- Role: close the rear of a moulded outlet box and back up its contacts when a plug is pushed in with 67 N.
- Datum: centre of the outlet's face, depths running back from it.
- Box: opening 25.3 (x) by 25.7 (y). Both y walls have windows 12.5 wide, from 27.4 to 29.4 deep.
- Blade contacts: undersides 20 deep at x = ±6.35, y = 3, 9.4 wide along x.
- Two bars on edge, at y = -1.4 and 7.4, reach 27.2 deep; their rivet heads leave y = 0.2 to 5.8 free.
- Ground bar: flat, 5 wide, at y = -8.9, underside 25 deep, with a rivet head 2.8 across at x = 0.
- A circuit board behind some outlets needs locating. It has a 3 mm hole at (9, 11) and lies 38.1 to 39.3 deep.
- Mains voltage, dry air up to 50 °C.
- Yearly need: 300,000.

Pushing a plug home loads this cover through the contacts, and it touches live metal. Flame-retardant polycarbonate, injection moulded, suits both.

The plate is 25.0 x 25.4 x 1.8 mm, with its inner face 27.5 mm deep. Two barbs, 12 mm wide, snap into the windows with a 0.5 mm bite. At 67 N they bear with 67 / (2 x 12 x 0.5) = 5.6 MPa.

A saddle 1.4 mm thick stands between the two upright bars and rises 7.5 mm to the blade contacts. Its 2.6 mm ears flank seats 9.9 mm wide, so the contacts cannot wander along x. Two rests 2.5 mm high carry the ground bar on either side of its rivet head.

The peg, 2.4 mm at its root, passes 0.6 mm beyond the board. Every back has one, so a single mould serves all outlets.

The model, in OpenSCAD:

```openscad
/* Outlet back. A cover with its inner face at z = 0: two barbs, a saddle for the blade clips, two rests for the ground bar, a peg for the board. */

$fn = 96;

BODY_H = 43;
FACE_T = 2.8;
PLAY = 0.25;
FIT = 0.15;
DRAFT = 0.5;
BLADE_PITCH = 12.7;
GROUND_OFFSET = 11.9;
SLOT_Y = 3;
BOX_L = 28;
BOX_W = 28.4;
BOX_WALL = 1.6;
BOX_DEPTH = 31.4;
WEB_T = 1.4;
BACK_T = 1.8;
BACK_DEPTH = 27.5;
SADDLE_EAR = 2.6;
PEG_AT = [9, 11];
PEG_D = 2.4;
BARB_W = 12;
BARB_GRIP = 0.5;
BARB_LAND = 0.6;
CLIP_T = 0.8;
LAND_DEPTH = 7;
LAND_L = 3;
LAND_TILT = 4;
BLADE_CLIP_DEPTH = 20;
BLADE_CLIP_RADIUS = 1.4;
BLADE_CLIP_THROAT = 0.2;
BLADE_CLIP_LEAN = 26;
GROUND_CLIP_DEPTH = 23.8;
BUS_W = 5;
BUS_T = 1.2;
RIVET_HEAD_D = 2.8;
BOARD_T = 1.2;
BOARD_Z = 3.7;
MOUTH_WALL = BOX_WALL - (BOX_DEPTH - FACE_T) * tan(DRAFT);
MOUTH_L = BOX_L - 2 * MOUTH_WALL;
MOUTH_W = BOX_W - 2 * MOUTH_WALL;
GROUND_Y = SLOT_Y - GROUND_OFFSET;
eps = 0.01;

// Middle line of one blade clip leaf: lower end of the contact land, then the root.
knee_x = (BLADE_CLIP_THROAT + CLIP_T) / 2 + LAND_L * sin(LAND_TILT);
knee_z = BLADE_CLIP_DEPTH - LAND_DEPTH - LAND_L * cos(LAND_TILT);
root_x = knee_x + (knee_z - CLIP_T / 2) * tan(BLADE_CLIP_LEAN);
base_x = root_x - (BLADE_CLIP_RADIUS + CLIP_T / 2) * tan(45 + BLADE_CLIP_LEAN / 2);

saddle_h = BACK_DEPTH - BLADE_CLIP_DEPTH;
// The width that a clip needs across its roots.
seat_w = 2 * (base_x + BLADE_CLIP_RADIUS + CLIP_T + PLAY);

module plate() {
    corner_r = 1;
    translate([0, 0, -BACK_T])
        linear_extrude(BACK_T)
            offset(r = corner_r)
                square([MOUTH_L - 2 * FIT - 2 * corner_r, MOUTH_W - 2 * FIT - 2 * corner_r], center = true);
}

module barb() {
    root = MOUTH_W / 2 - FIT;
    tip = MOUTH_W / 2 + BARB_GRIP;
    inner = root - 1; // runs into the plate
    rotate([90, 0, 90])
        linear_extrude(BARB_W, center = true)
            polygon([[inner, 0], [inner, -BACK_T], [tip, -BACK_T], [tip, BARB_LAND - BACK_T], [root, 0]]);
}

module saddle() {
    l = MOUTH_L - 2 * PLAY;
    h = saddle_h + SADDLE_EAR;
    inset = h * tan(DRAFT);
    translate([0, SLOT_Y, 0])
        linear_extrude(h, scale = [1 - 2 * inset / l, 1 - 2 * inset / WEB_T])
            square([l, WEB_T], center = true);
}

module seats() {
    for (x = [-BLADE_PITCH / 2, BLADE_PITCH / 2])
        translate([x - seat_w / 2, SLOT_Y - WEB_T / 2, saddle_h])
            cube([seat_w, WEB_T, SADDLE_EAR + eps]);
}

module rests() {
    for (x = [-RIVET_HEAD_D, RIVET_HEAD_D])
        translate([x - WEB_T / 2, GROUND_Y - BUS_W / 2, 0])
            cube([WEB_T, BUS_W, BACK_DEPTH - GROUND_CLIP_DEPTH - BUS_T]);
}

module peg() {
    h = BODY_H - BACK_DEPTH - BACK_T - BOARD_Z + BOARD_T / 2;
    translate([PEG_AT[0], PEG_AT[1], -BACK_T])
        mirror([0, 0, 1])
            cylinder(h = h, r1 = PEG_D / 2, r2 = PEG_D / 2 - h * tan(DRAFT));
}

union() {
    plate();
    barb();
    mirror([0, 1, 0]) barb();
    difference() {
        saddle();
        seats();
    }
    rests();
    peg();
}
```
